The handle's turning has to become 17.5 mm of lift at a valve disc, through a stem made 20,000 times a year. Heights are from the stem's foot, valve shut. The foot turns in a 16 mm cup with a flat floor, under a snap ring of 1.6 mm wire, 14.4 mm inside, centred at 3.3 mm; it needs 0.3 to 0.5 mm of end play and little friction. The bonnet has a 5/8-8 stub Acme thread, 14 mm bore, from 25.4 to 54.4 mm. Above it a conical back seat at 59.4 mm must stop the stem, and a 12.7 mm guide leads to packing from 62.9 to 68.9 mm. The packing nut ends at 77.9 mm. A handle 9 mm thick, with an 8.6 mm square hole, is held by a 5/16-18 nut 4.8 mm high. Torque is 4 N m and thrust 2 kN, in cold water.

Everything on this part is round except the drive for the handle, so it is turned from C360 brass rod and only the square is milled.

The foot ends in a 6 mm pivot. Thrust friction acts at about 2 mm radius, so the disc can stand still while the stem turns. Above it a 15.7 mm head with a 45° cone catches under the snap ring with 0.35 mm of play.

The Acme thread is 24 mm long, and at least 14 mm of full thread is engaged at either end of travel. Its root, 13.5 mm, is larger than the 12.5 mm shank, so the shank stays smooth for the packing. The cone at the thread's top meets the back seat after 5.5 turns, below the packing.

The handle's shoulder is at 86.5 mm, 8.6 mm clear of the packing nut. The 8.5 mm square is 6.5 mm long, shorter than the handle is thick, so the nut clamps the handle and not the square. At 4 N m it sees about 31 MPa.

The model, in CadQuery:

```python
"""Stem."""

from math import radians, sqrt, tan
import cadquery as cq

INCH = 25.4
BREAK = 0.3
RIM_Z = 74.5
SEAT_Z = 32
RIB_ANGLE = 48
GASKET_T = 0.8
ACME_D, LEAD, ACME_ANGLE, ACME_TIP, ACME_L = 15.8, INCH / 8, 29, 1.3, 24
ACME_ROOT = 13.5
ACME_BORE = 14
NUT_THREAD_TOP = 21
RUNOUT_L = 5
TURNS = 5.5
STEM_D, SHOULDER_L, STEM_L = 12.5, 86.5, 102.5
TIP_D = 5 / 16 * INCH
TIP_CHAMFER = 0.9
TIP_RELIEF_D, TIP_RELIEF_L = 6.1, 2.15
SQUARE, SQUARE_D, SQUARE_L = 8.5, 11.4, 6.5
HEAD_D, HEAD_H = 15.7, 2
PIVOT_D, PIVOT_H = 6, 0.5  # takes the thrust, so that the disc stands still on the seat
HANDLE_ANGLE = 79
DISC_T = 5
SEAT_SQUEEZE = 0.6
HOLDER_T = 3
SWIVEL_FLOOR = 2.5
BONNET_Z = RIM_Z + GASKET_T
DISC_Z = SEAT_Z - SEAT_SQUEEZE
HOLDER_Z = DISC_Z + DISC_T + HOLDER_T
STEM_Z = HOLDER_Z + SWIVEL_FLOOR
BACK_SEAT = NUT_THREAD_TOP + RUNOUT_L
ACME_TOP = BONNET_Z + BACK_SEAT + (ACME_BORE - STEM_D) / 2 - TURNS * LEAD - STEM_Z
NUT_GROOVE_END = NUT_THREAD_TOP + LEAD / 2
MESH = BONNET_Z + NUT_GROOVE_END + LEAD * (0.5 + (HANDLE_ANGLE - RIB_ANGLE) / 360)
STEM_GROOVE_END = ACME_TOP + (MESH - STEM_Z - ACME_TOP) % LEAD


def slope(angle):
    return tan(radians(angle))


def turned(*corners):
    """The solid that an outline of (radius, z) sweeps about z."""
    return cq.Workplane("XZ").polyline(corners).close().revolve(360, (0, 0, 0), (0, 1, 0))


def groove_turn(root_d, open_d, tip, angle, lead):
    """One turn of a right-hand thread's groove, from z = 0 on +x."""
    half = tip / 2 + abs(open_d - root_d) / 2 * slope(angle / 2)
    helix = cq.Wire.makeHelix(lead, lead, root_d / 2)
    return (
        cq.Workplane("XZ")
        .polyline([(root_d / 2, -tip / 2), (open_d / 2, -half), (open_d / 2, half), (root_d / 2, tip / 2)])
        .close()
        .sweep(helix, isFrenet=True)
    )


def acme_groove(root_d, open_d, end, length):
    """The turns of an Acme groove that ends at height end."""
    turn = groove_turn(root_d, open_d, ACME_TIP, ACME_ANGLE, LEAD)
    return [turn.translate((0, 0, end - k * LEAD)) for k in range(1, int(length / LEAD) + 3)]


r, head, crest, tip = STEM_D / 2, HEAD_D / 2, ACME_D / 2, TIP_D / 2
start, top = ACME_TOP - ACME_L, SHOULDER_L + SQUARE_L

# Pivot, head, neck, thread blank and shank
stem = turned(
    (0, 0), (PIVOT_D / 2, 0), (PIVOT_D / 2 + PIVOT_H, PIVOT_H), (head - BREAK, PIVOT_H), (head, PIVOT_H + BREAK),
    (head, HEAD_H), (r, HEAD_H + head - r),
    (r, start), (crest, start + crest - r), (crest, ACME_TOP - crest + r), (r, ACME_TOP),
    (r, SHOULDER_L - BREAK), (r - BREAK, SHOULDER_L), (0, SHOULDER_L),
)

# Square that drives
shoulder = cq.Workplane("XY", origin=(0, 0, SHOULDER_L))
square = (
    shoulder.circle(SQUARE_D / 2).extrude(SQUARE_L)
    .intersect(shoulder.polygon(4, SQUARE * sqrt(2)).extrude(SQUARE_L))
)
stem = stem.union(square)

# Threaded tip with its relief
stem = stem.union(turned(
    (0, top), (TIP_RELIEF_D / 2, top), (TIP_RELIEF_D / 2, top + TIP_RELIEF_L), (tip, top + TIP_RELIEF_L),
    (tip, STEM_L - TIP_CHAMFER), (tip - TIP_CHAMFER, STEM_L), (0, STEM_L),
))

for turn in acme_groove(ACME_ROOT, ACME_D + BREAK, STEM_GROOVE_END + LEAD, ACME_L + LEAD):
    stem = stem.cut(turn)

result = stem
```
